This plate stops a robot joint's motor shaft when power goes. A 6 mm hardened pin drops beside it, 29 mm from the shaft's centre, and must catch it at any speed up to 3,700 rpm.

Heights are from the motor's rear wall. The pin's tip waits at 3 and falls to 1; from the plate's top face to its stop it needs 2.7 ms. The shaft is Ø24. Two greased bronze washers, Ø40, clamp the plate with 585 N, the lower one's top at 1. They let it slip at 1.9 to 3.2 N m. Wherever the pin comes down, the shaft may turn by no more than 95° before it is held, or the arm sags too far. The room round it is Ø70.

We need 9,000 a year.

The number of teeth is the real choice. With the pin and a tooth together taking 22°, four teeth leave 68° free. At 3,700 rpm that gap passes in 3.05 ms, just longer than the pin's 2.7. Five teeth leave 50° and 2.2 ms, so the pin could skip. If the pin lands on a tooth first, the shaft turns a whole pitch: 90° with four teeth, but 120° with three, beyond the limit.

The teeth reach a radius of 30, just past the pin's centre, and taper from 10 wide at the root to 4. At 3.2 N m the pin pushes with 110 N; 9 mm from the root that is 110 × 9/25 = 40 MPa. The blow itself is harder, so the plate is spring steel strip.

It is stamped from 1.5 strip, which leaves 0.5 under the raised pin. The body is 40 across its flats, so the washers are backed all round, and the bore of 24.2 turns freely on the shaft.

CAD program (CadQuery, mm):

```python
"""Large brake plate. Its underside is at z = 0, which lies 1 above the motor's rear wall.
At top speed a gap between its teeth takes 3.05 ms to pass; the spring needs 2.7 to drive the pin from a tooth's top to its stop."""

import math
import cadquery as cq

bearing = (25, 37, 7)
pin_r = 29  # brake pin
washer_r, tooth = 20, (10, 4)  # slip clutch; brake plate's teeth at root and tip
STAR_T = 1.5
STAR_POINTS = 4


def tan(angle):
    return math.tan(math.radians(angle))


def spaced(count, first=0):
    return [first + 360 * k / count for k in range(count)]


def rotated(x, y, angle):
    c, s = math.cos(math.radians(angle)), math.sin(math.radians(angle))
    return x * c - y * s, x * s + y * c


def star_corners():
    """x, y and corner radius of the brake plate's outline."""
    root, tip, (wide, narrow) = washer_r, pin_r + 1, tooth
    flank = [(tip, narrow / 2, 1), (root, wide / 2, 1.5), (root, root * tan(90 / STAR_POINTS), 1)]
    outline = [*[(x, -y, radius) for x, y, radius in flank[::-1]], *flank]
    return [(*rotated(x, y, angle), radius) for angle in spaced(STAR_POINTS) for x, y, radius in outline]


shaft_end_d = bearing[0] - 1
star_bore = shaft_end_d + 0.2

plate = cq.Workplane("XY").polyline([corner[:2] for corner in star_corners()]).close().extrude(STAR_T)
for x, y, radius in star_corners():
    plate = plate.edges("|Z").edges(cq.selectors.NearestToPointSelector((x, y, STAR_T / 2))).fillet(radius)

result = plate.faces(">Z").workplane(origin=(0, 0, 0)).hole(star_bore)
```
